Motors leave the works with a ground shaft and a fitted key sticking out. Both need covering against knocks and rust until the customer mounts the motor. Distances run from the shaft's tip toward the motor.

- Shaft 14 h6, with a 0.4 mm chamfer at the tip.
- Key 5 mm wide, from 3 to 23; its top is 9 mm from the axis.
- At 26.5 the shaft steps up to 15 mm.
- At 28.2 lies the face of a fixed seal holder; the cap may touch it but not go deeper, because a rubber lip follows.
- It must stay on in the carton, come off by hand without tools, and leave no mark.
- The mould is a plain two-part one.
- 3,000 a year.

Holding on without marking the steel calls for a soft, stretchy material, so the cap is moulded in LDPE.

Inside it follows the shaft and key. The bore is 13.8 mm at the closed end and opens to about 14.5 at the mouth. That taper lets the core out of a two-part mould, and it also sets the grip: only the last 8 mm or so of the shaft is tight, stretched by at most 0.2 mm. The rest slides freely, so a hand pull is enough.

The key's channel has 0.2 mm on each side and 0.15 above, so the key does not hold the cap.

It is 28.2 mm deep and ends level with the seal holder, clear of the lip. The mouth widens to over 15.4 mm for 1.9 mm, which passes the shaft's step.

The wall is 1.4 mm and follows the taper. A 21 mm rim round the mouth stiffens it and gives fingers an edge to push the cap on. It is no help in pulling: its other face lies level with the seal holder, where no finger gets behind it. The cap is pulled off by its wall. The tight 8 mm is stretched by 0.7% on average; in LDPE of 200 MPa that presses on the shaft with 0.28 MPa, about 100 N in all. At a friction of 0.3 the pull is some 30 N at most, which finger and thumb can manage.

CAD program (CadQuery, mm):

```python
"""Shaft cap. Origin on the shaft's tip, z pointing away from the motor: the mouth is at z = -28.2."""

import math

import cadquery as cq

SHAFT_D = 13.995
KEY_W = 5
KEYWAY_DEPTH = 3
CAP_WALL, CAP_LEN, CAP_RIM_D, CAP_RIM_H, CAP_GRIP, CAP_DRAFT = 1.4, 28.2, 21, 2, 13.8, 0.34
CAP_MOUTH = (15.4, 1.9)  # passes over the shoulder


def cap_outline(wall, z):
    """Round the shaft and its key."""
    r = CAP_GRIP / 2 + wall
    corner = 0.4 + wall
    key_x = SHAFT_D / 2 - KEYWAY_DEPTH + KEY_W + 0.15 + wall
    key_y = KEY_W / 2 + 0.2 + wall
    x = math.sqrt(r**2 - key_y**2)  # where the key's sides meet the circle
    return (
        cq.Workplane("XY", origin=(0, 0, z))
        .moveTo(x, -key_y)
        .lineTo(key_x - corner, -key_y)
        .tangentArcPoint((key_x, -key_y + corner), relative=False)
        .lineTo(key_x, key_y - corner)
        .tangentArcPoint((key_x - corner, key_y), relative=False)
        .lineTo(x, key_y)
        .threePointArc((-r, 0), (x, -key_y))
        .close()
        .val()
    )


def cap_room():
    """Origin on the inside of the cap's crown, where the shaft stretches it by 0.2; it opens toward the mouth."""
    room = cq.Solid.makeLoft([cap_outline(wall, z) for z, wall in ((-CAP_LEN, CAP_DRAFT), (0, 0))], True)
    mouth = cq.Solid.makeCone(
        CAP_MOUTH[0] / 2 + 0.1, CAP_MOUTH[0] / 2, CAP_MOUTH[1], pnt=cq.Vector(0, 0, -CAP_LEN)
    )
    return cq.Workplane(obj=room).union(cq.Workplane(obj=mouth))


sections = ((-CAP_LEN, CAP_WALL + CAP_DRAFT), (CAP_WALL - 0.6, CAP_WALL), (CAP_WALL, CAP_WALL - 0.6))
body = cq.Solid.makeLoft([cap_outline(wall, z) for z, wall in sections], True)
rim = cq.Solid.makeCone(CAP_RIM_D / 2, CAP_RIM_D / 2 - 0.4, CAP_RIM_H, pnt=cq.Vector(0, 0, -CAP_LEN))
cap = cq.Workplane(obj=body).union(cq.Workplane(obj=rim)).cut(cap_room())

result = cap
```
